A sheet-steel box on a trolley's side wall covers an upright drive motor and is open at the top, 660 mm above the floor. Seen from above it measures 390 mm along the wall and 200 mm out from it, in 2 mm sheet with 4 mm outer corner radii. This part closes the top against spatter and carries an emergency stop button with a 22 mm stem, a 40 mm head and a ring nut beneath. Motor cables enter through a 90 mm hole in the trolley wall, midway along the box and 90 mm below its top. Make 40 a year, fit to be struck by hand.

A flat lid is enough, since the box's folded walls already stiffen its edge. It is laser cut from 2 mm DC01, the same sheet as the box, so the two weld together without one burning through.

The outline follows the box exactly, 390 × 200 mm, with 4 mm radii on the two outer corners and square ones against the trolley. Nothing sticks out to catch a sleeve.

The button's hole is 22.3 mm across and 110 mm out from the wall, near the middle of the depth, where a hand finds it. Along the wall it sits 65 mm off centre. Its stem then clears the side of the 90 mm cable entry by 9 mm, and the motor cables don't press on the contacts.

Outer edges are broken by 0.5 mm before the welded box is painted.

CAD program (CadQuery, mm):

```python
"""Motor box lid."""

import cadquery as cq

SHEET = 2
EDGE_BREAK = 0.5
MOTOR_BOX = (390, 200)
LID_BUTTON = (-65, 110)
BUTTON_HOLE = 22.3


def hat_lid(width, depth, t=SHEET):
    return (
        cq.Workplane("XY")
        .box(width, depth, t, centered=(True, False, False))
        .edges("|Z and >Y")
        .fillet(2 * t)
    )


result = (
    hat_lid(*MOTOR_BOX)
    .faces("<Z or >Z")
    .edges()
    .chamfer(EDGE_BREAK)
    .faces(">Z")
    .workplane(origin=(0, 0, 0))
    .pushPoints([LID_BUTTON])
    .hole(BUTTON_HOLE)
)
```
